The part is the weighing pan of a laboratory balance, on which the user sets vessels. All heights are from the top of the flange that carries it.

- Bonded centrally on a flat flange, 28 mm in diameter, with conductive glue. No charge may stay on the pan.
- Flat seat for vessels up to 70 mm across, weighing up to 120 g.
- Small spills should stay on it.
- Under a heavy hand the pan sinks. The chamber floor lies 7.6 mm below the datum, and the flange strikes a fixed collar after 4.7 mm of travel. The pan must land on the floor first, after at least 4 mm.
- The hand may press 20 N at the edge.
- At most 45 g, since its weight uses up measuring range.
- Handled daily, wiped with 70% ethanol, no sharp edge on top.
- Yearly need: 3,000.

Ethanol, daily handling and the need to drain charge lead to stainless steel, polished. Pressed from 0.6 mm sheet, the pan weighs about 35 g, inside the 45 g allowed.

The pan is 90 mm across and flat over 77 mm, so a 70 mm vessel stands clear of the bend. Outside the flat the sheet rises 1.4 mm in a rounded bead and then turns down. The bead keeps a small spill on the pan, stiffens the edge and puts the cut edge underneath.

The turned-down rim is also the landing foot. It ends 4 mm below the upper face, which is 3.4 mm below the flange's top. From there to the floor is 7.6 - 3.4 = 4.2 mm, so the rim lands 0.5 mm before the flange would strike the collar.

One draw forms it. The upper face has 2.2 mm radii, more than three times the sheet.

The part in CadQuery (millimetres):

```python
"""Pan. z = 0 is the upper face of its flat, 0.6 mm above the top of the flange."""

import math

import cadquery as cq

PAN_D = 90
PAN_T = 0.6
PAN_R = 2.2
PAN_RIM = 4
PAN_LINE = [(0, 0), (PAN_D / 2 - 5.5, 0), (PAN_D / 2 - 1.8, 3.2), (PAN_D / 2 + 1, -2 * PAN_RIM)]


def arc_point(centre, radius, angle):
    """The point of an arc at an angle in radians."""
    return (centre[0] + radius * math.cos(angle), centre[1] + radius * math.sin(angle))


def pan_side(under):
    """All that lies under the pan's upper face, or under its lower face."""
    depth = PAN_T if under else 0
    _, (x1, z1), (x2, z2), (x3, z3) = PAN_LINE
    rise = math.atan2(z2 - z1, x2 - x1)
    fall = math.atan2(z2 - z3, x3 - x2)
    up = math.pi / 2

    # the bend round the flat floor
    valley = (x1 - PAN_R * math.tan(rise / 2), z1 + PAN_R)
    valley_r = PAN_R + depth

    # the bend at the top of the rim
    back = PAN_R * math.tan((rise + fall) / 2)
    peak = (
        x2 - back * math.cos(rise) + PAN_R * math.sin(rise),
        z2 - back * math.sin(rise) - PAN_R * math.cos(rise),
    )
    peak_r = PAN_R - depth

    rim_x = x2 + (z2 + PAN_RIM) / math.tan(fall) - depth / math.sin(fall)

    return (
        cq.Workplane("XZ")
        .moveTo(0, -depth)
        .lineTo(*arc_point(valley, valley_r, -up))
        .threePointArc(
            arc_point(valley, valley_r, -up + rise / 2),
            arc_point(valley, valley_r, -up + rise),
        )
        .lineTo(*arc_point(peak, peak_r, up + rise))
        .threePointArc(
            arc_point(peak, peak_r, up + (rise - fall) / 2),
            arc_point(peak, peak_r, up - fall),
        )
        .lineTo(rim_x, -PAN_RIM)
        .lineTo(0, -PAN_RIM)
        .close()
        .revolve(360, (0, 0, 0), (0, 1, 0))
    )


result = pan_side(False).cut(pan_side(True))
```
